At each upper corner of a portal frame, a 25 mm cap plate, 300 mm wide, lies on the leg and reaches inward under the crossbeam. This part is one of two upright sides that stiffen the cap from above and close the corner. Measured outward from the beam's end face, the leg begins at 220 mm and ends at 440 mm; measured up from the cap's top, the beam is 220 mm high. The beam is bolted on later and must not touch the part. A bent 6 mm roof sheet is welded between the two sides. Up to 5 kN comes down at the beam's end. The portals stand indoors, and 80 sides are needed a year.

Two upright plates on the cap's long edges turn a flat plate into a deep section. The load bends the corner by 5 kN x 0.22 m = 1.1 kN m at the leg. Two plates 10 thick and 175 high have 102 cm³ between them, so they could carry that alone at 11 MPa.

The plate is laser-cut from S235 and welded along its foot. It starts 2 mm from the beam's end, which lets the beam be lowered in, and runs to 405, so 35 mm of cap stays free beyond it. At 175 high it stays below the beam's top.

The outer upper corner is cut off from 50 high at the end to full height 120 further in. The roof sheet follows this edge with two plain bends.

The model, in CadQuery:

```python
"""Knee side. x runs outward from the portal's middle and y up from the floor: the beam ends at x = 1310, and the cap's top is at y = 1710."""

import cadquery as cq

LIGHT = 10
BEAM_Z, BEAM_END = 1710, 1310
KNEE = [(1715, BEAM_Z), (1715, 1760), (1595, 1885), (BEAM_END + 2, 1885)]

result = (
    cq.Workplane("XY")
    .polyline([(KNEE[-1][0], BEAM_Z), *KNEE])
    .close()
    .extrude(LIGHT / 2, both=True)
)
```
